Design the right-hand landing skid of a 58 kg spraying drone. The origin is on the floor under the aircraft's middle; x is right, y forward, z up, in mm.

- **Frame:** two upright cradles for a 25 mm round bar, axes at x 170.5, y ±210, from z 463 to 523. M6 bolts run along x at z 472 and 514, in 10 mm sleeves.
- **Braces to the other skid:** M5 bolts in 8 mm sleeves at (185, 236, 325) and (197, -255, 250). They run fore and aft, rising 14° outward.
- **Rubber feet:** beds for a 25 mm bar curved at 60 mm radius about (222, ±220, 80), in a plane splayed 8.5°. An M4 screw crosses each, square to that plane, at (229, ±257, 34).

A hard landing puts 570 N upward on a foot. The ground is wet, rough stubble. Yearly need: 30,000.

One tube makes both legs and the bar between them, so that they share a foot's load. It has eight bends, all at the 60 mm radius that the feet require, so one bending die does them all. At 2.4 diameters the tube needs a mandrel, and is bent before it is aged.

The tube is 6061-T6, 25 mm with a 1.5 mm wall. The foot stands about 60 mm outside the upper leg, so a landing bends it by 570 N × 60 mm = 34 N m. The 10.1 mm hole for the lower frame sleeve halves the tube's stiffness there and leaves a modulus of about 320 mm³, so the stress is 107 MPa. The foot's 47 mm of fore-and-aft offset and the direct load raise it to about 130 MPa, against a yield of some 240. I ignore the braces' help.

Between the feet the bar rises to 60 mm at its centre line. That leaves 47 mm of air over the ground, so taller stubble will brush the bar. The tube is powder coated with its sleeve holes plugged: a coat of some 0.08 mm would narrow the 10.1 mm holes to about 9.94 mm and keep the 10 mm sleeves out.

The model, in OpenSCAD:

```openscad
// Right skid.

$fn = 96;

FRAME_Z = 493;                      // middle of the side beams
CLEAR_4 = 4.5;
BEAM_H = 60;
BEAM_TOP = FRAME_Z + BEAM_H / 2;
LEG_Y = 210;
LEG_BOLT_Z = 21;
SKID_D = 25;
SKID_WALL = 1.5;
SKID_R = 60;
SKID_X = 170.5;
SKID_SPLAY = 8.5;
HIP_Z = 425;
KNEE_Z = 135;
FOOT_Y = 220;
ARCH_Z = 60;
SHIN_LEAN = 4;
ARCH_RISE = 20;
PAD_R = 21;
PAD_ANGLE = 38;
SLEEVE_D_5 = 8;
SLEEVE_D_6 = 10;
BRACE_Z = [[1, 325], [-1, 250]];    // end, height
X = [1, 0, 0];
Y = [0, 1, 0];
UP = [-sin(SKID_SPLAY), 0, cos(SKID_SPLAY)];        // up the splayed plane
OUT = cross(Y, UP);                                 // square to the splayed plane
BEND_STEP = 2.5;                    // degrees between the rings of a bend
eps = 0.2;

function unit(v) = v / norm(v);

// A point in the splayed plane of the right skid.
function on_skid(y, z) = [SKID_X + (HIP_Z - z) * tan(SKID_SPLAY), y, z];

// The middle of the bend of one leg's foot.
function foot_centre(end) = on_skid(end * FOOT_Y, PAD_R + SKID_R * UP.z);

// The corners of one leg's centre line from the top down.
function skid_leg(end, over = 0) =
    let (
        shin = UP * cos(SHIN_LEAN) + Y * end * sin(SHIN_LEAN),
        arch = UP * sin(ARCH_RISE) - Y * end * cos(ARCH_RISE),
        outward = -unit(shin + arch),
        heel = foot_centre(end) + outward * (SKID_R / sin(acos(shin * arch) / 2)),
        knee = heel + shin * ((KNEE_Z - heel.z) / shin.z),
        crown = heel + arch * ((ARCH_Z - heel.z) / arch.z)
    )
    [[SKID_X, end * LEG_Y, BEAM_TOP + 3 + over], on_skid(end * LEG_Y, HIP_Z), knee, heel, crown];

function skid_path(over = 0) =
    let (left = skid_leg(-1, over))
    concat(skid_leg(1, over), [for (i = [len(left) - 1 : -1 : 0]) left[i]]);

// Points and directions along a polyline with its corners rounded to radius r.
function rounded(path, r) =
    let (last = len(path) - 1)
    [
        [path[0], unit(path[1] - path[0])],
        for (i = [1 : last - 1])
            let (
                a = unit(path[i] - path[i - 1]),
                b = unit(path[i + 1] - path[i]),
                turn = acos(a * b),
                inward = unit(b - a * (a * b)),
                start = path[i] - a * r * tan(turn / 2),
                steps = ceil(turn / BEND_STEP)
            )
            for (j = [0 : steps])
                let (t = turn * j / steps)
                [start + r * (a * sin(t) + inward * (1 - cos(t))), a * cos(t) + inward * sin(t)],
        [path[last], unit(path[last] - path[last - 1])]
    ];

// A round bar of diameter d, bent along the path.
module bent_bar(d, path) {
    stations = rounded(path, SKID_R);
    n = $fn;
    rings = len(stations);
    points = [
        for (s = stations)
            let (u = unit(OUT - s[1] * (OUT * s[1])), v = cross(s[1], u))
            for (k = [0 : n - 1])
                s[0] + d / 2 * (u * cos(360 * k / n) + v * sin(360 * k / n))
    ];
    sides = [
        for (i = [0 : rings - 2], k = [0 : n - 1])
            let (a = i * n + k, b = i * n + (k + 1) % n)
            each [[a, a + n, b + n], [a, b + n, b]]
    ];
    ends = [
        [for (k = [0 : n - 1]) k],
        [for (k = [n - 1 : -1 : 0]) (rings - 1) * n + k]
    ];
    polyhedron(points, concat(sides, ends), convexity = 10);
}

// A hole right through the tube, square to it, about a point of its centre line.
module drill(middle, along, d) {
    translate(middle - along * (SKID_D / 2 + eps))
        rotate([0, acos(along.z), atan2(along.y, along.x)])
            cylinder(d = d, h = SKID_D + 2 * eps);
}

module skid_holes() {
    for (s = [-1, 1], t = [-1, 1])
        drill([SKID_X, s * LEG_Y, FRAME_Z + t * LEG_BOLT_Z], -X, SLEEVE_D_6 + 0.1);

    for (brace = BRACE_Z) {
        end = brace[0];
        leg = skid_leg(end);
        hip = leg[1];
        knee = leg[2];
        spot = hip + (knee - hip) * ((HIP_Z - brace[1]) / (HIP_Z - KNEE_Z));
        away = unit(cross(X, knee - hip)) * end;
        drill(spot, -away, SLEEVE_D_5 + 0.2);
    }

    for (end = [1, -1]) {
        middle = Y * end * sin(PAD_ANGLE) - UP * cos(PAD_ANGLE);
        drill(foot_centre(end) + middle * SKID_R, -OUT, CLEAR_4);
    }
}

difference() {
    bent_bar(SKID_D, skid_path());
    bent_bar(SKID_D - 2 * SKID_WALL, skid_path(eps));
    skid_holes();
}
```
